A motor unit has to be held in its housing by its front bearing, while cooling air passes the same spot.
- Datum: the bearing's outer face, Z 0, +Z away from the motor.
- Bearing: outer ring 28 mm across, inner ring 17.1 mm and turning. Press on the outer ring only, with about 1.4 kN.
- Housing: internal thread M58 x 1, from Z -1 to Z 5.
- Shaft: 15 mm neck through the middle; a 38 mm collar turns from Z 5.2 upward.
- Air arrives in the gap between 51 and 57 mm diameter, about 410 mm² between cooling fins, and goes on to a fan above. The bearing carrier's face, inside 51 mm, lies at Z -0.3.
- Keep splashes off the bearing's seal.
- It must come out again for bearing changes. Yearly need: 200.

One threaded disc can clamp, pass the air and shield the bearing. I turn and thread it from 6061-T6 bar, then mill the air passages.

A foot 0.5 mm high, 23 to 27.6 mm across, touches the outer ring alone. The disc above is 4 mm thick and ends at Z 4.5, 0.7 mm under the shaft's collar. With a friction of 0.15, about 10 N m on the thread gives 1.4 kN.

Twelve 6.5 mm holes give 398 mm², close to what the fins offer. The thread keeps them inward: they end at 50.5 mm diameter, inside the arriving air. A round groove in the underside leads the air across; without it only 0.8 mm of height would be left. The holes also take a pin spanner, so no extra slots are needed.

The centre hole is 15.8 mm. Its 0.4 mm gap along the neck is a simple labyrinth in front of the bearing's own seal.

The part in OpenSCAD (millimetres):

```openscad
// Lock ring. Clamps the front bearing, and through it both carriers and the casing, onto the housing's foot ring: 10 N m give 1.4 kN.

$fn = 192;
eps = 0.01;

RIM_CHAMFER = 0.7;
LOCK_THREAD = [58, 1];
LOCK_H = 4.5;
LOCK_RELIEF = 0.5;
LOCK_HUB_D = 27.6;
LOCK_HUB_BORE = 23;
LOCK_LIP_BORE = 15.8;
// leads the air from the fins to the holes
AIR_GROOVE_PCD = 50;
AIR_GROOVE_R = 3;
AIR_GROOVE_TOP = 2.3;
// they also take the pin spanner
AIR_HOLES = 12;
AIR_HOLE_D = 6.5;
AIR_HOLE_PCD = 44;

module lock_ring_profile() {
    rim_r = LOCK_THREAD[0] / 2;
    polygon([
        [LOCK_HUB_BORE / 2, 0],
        [LOCK_HUB_D / 2, 0],
        [LOCK_HUB_D / 2, LOCK_RELIEF],
        [rim_r - RIM_CHAMFER, LOCK_RELIEF],
        [rim_r, LOCK_RELIEF + RIM_CHAMFER],
        [rim_r, LOCK_H - RIM_CHAMFER],
        [rim_r - RIM_CHAMFER, LOCK_H],
        [LOCK_LIP_BORE / 2, LOCK_H],
        [LOCK_LIP_BORE / 2, LOCK_RELIEF],
        [LOCK_HUB_BORE / 2, LOCK_RELIEF],
    ]);
}

module air_holes() {
    for (k = [0 : AIR_HOLES - 1])
        rotate([0, 0, k * 360 / AIR_HOLES])
            translate([AIR_HOLE_PCD / 2, 0, -eps])
                cylinder(d = AIR_HOLE_D, h = LOCK_H + 2 * eps, $fn = 96);
}

difference() {
    rotate_extrude()
        difference() {
            lock_ring_profile();
            translate([AIR_GROOVE_PCD / 2, AIR_GROOVE_TOP - AIR_GROOVE_R])
                circle(r = AIR_GROOVE_R, $fn = 96);
        }
    air_holes();
}
```
